Design the large gear that turns the hollow input shaft of a robot's waist reducer. It is driven by a pinion of module 2.5 with 26 straight teeth at 20° pressure angle, 35 mm wide, whose axis lies 160 mm away. The shaft's seat is 90.05 across and 30 long, with a 12 × 8 × 28 key that stands 3 proud. Too much axial force at fitting would pass through the reducer's small input bearings. The motor gives the pinion 102 N m at peak and turns it at up to 2,940 rpm, in both directions, in grease. The room round the gear is 270 across. Play at the teeth reaches the tool at 2.7 m through a further 36:1 and should cost no more than 0.06 mm there. The shop cannot grind tooth flanks; it makes 300 of these a year.

A centre distance of 160 at module 2.5 leaves 102 teeth, a ratio of 3.92. The tips reach 260, which clears the room by 5 all round.

With no flank grinding, the teeth must be right after hardening. 16MnCr5 is finish-hobbed and then nitrided, which needs no quench and so distorts little. Each tooth is 0.04 thin; with a pinion cut alike, 0.08 of play at 127.5 radius becomes 0.05 mm at the tool.

The peak tooth force is 102 N m / 32.5 mm = 3.1 kN. On a face 30 wide that bends the pinion's weaker teeth with about 120 MPa, so the gear needs no more than the seat's length and stays a plain disc without a hub.

The bore is 90, 0.05 tight on its seat. Warmed to 150 °C it grows by 0.14 and slides on without force. A keyway backs up the shrink fit.

The part in FreeCAD (millimetres):

```python
"""Waist centre gear."""

import math
import FreeCAD as App
import Part
from FreeCAD import Vector

LEAD = 0.8  # lead-in chamfer
WAIST_SPUR = (2.5, 26, 102)
BACKLASH = 0.04
KEYS = {14: (5, 5, 3), 19: (6, 6, 3.5), 35: (10, 8, 5), 70: (10, 8, 5), 90: (12, 8, 5)}  # DIN 6885 keys by shaft: width, height, seat depth; the hollow shafts of 70 and 90 take smaller keys than the standard gives for solid ones


def polar(radius, angle):
    return Vector(radius * math.cos(math.radians(angle)), radius * math.sin(math.radians(angle)), 0)


def turned(points):
    """A profile of (r, z) revolved about the z axis."""
    corners = [Vector(r, 0, z) for r, z in points]
    face = Part.Face(Part.makePolygon(corners + corners[:1]))
    return face.revolve(Vector(0, 0, 0), Vector(0, 0, 1), 360)


def keyway_top(shaft):
    return shaft / 2 + KEYS[shaft][1] - KEYS[shaft][2] + 0.3


def keyway(shaft, z0, z1):
    width = KEYS[shaft][0]
    return Part.makeBox(keyway_top(shaft), width, z1 - z0, Vector(0, -width / 2, z0))


# Teeth from z = 0 to length; a tooth and the keyway lie on +x
module, teeth = WAIST_SPUR[::2]
bore, length = 90, 30


def blank():
    tip, r = module * (teeth + 2) / 2, bore / 2
    return turned([
        (r + LEAD, 0), (tip - 1, 0), (tip, 1), (tip, length - 1),
        (tip - 1, length), (r + LEAD, length), (r, length - LEAD), (r, LEAD),
    ])


pitch_r, pressure = module * teeth / 2, math.radians(20)
base, root, tip = pitch_r * math.cos(pressure), pitch_r - 1.25 * module, pitch_r + module + 0.3


def half_tooth(r):
    lean = math.acos(base / r)
    return math.degrees((math.pi * module / 2 - BACKLASH) / (2 * pitch_r) + math.tan(pressure) - pressure - math.tan(lean) + lean)


def flank(points):
    curve = Part.BSplineCurve()
    curve.interpolate(points)
    return curve.toShape()


radii = [root + (tip - root) * t for t in (0, 0.1, 0.3, 0.6, 1)]
step = 360 / teeth
edges = []
for k in range(teeth):
    mid = 360 * k / teeth
    edges.append(flank([polar(r, mid - half_tooth(r)) for r in radii]))
    edges.append(Part.LineSegment(polar(tip, mid - half_tooth(tip)), polar(tip, mid + half_tooth(tip))).toShape())
    edges.append(flank([polar(r, mid + half_tooth(r)) for r in reversed(radii)]))
    edges.append(Part.Arc(*[polar(root, mid + a) for a in (half_tooth(root), step / 2, step - half_tooth(root))]).toShape())

profile = Part.Face(Part.Wire(edges))
wheel = profile.translated(Vector(0, 0, -1)).extrude(Vector(0, 0, length + 2))
# half a step of turn puts the seam of the blank in a tooth gap and in the keyway
wheel = wheel.common(blank().rotated(Vector(0, 0, 0), Vector(0, 0, 1), step / 2))
wheel = wheel.cut(keyway(bore, -1, length + 1))

result = wheel
Part.show(result)
```
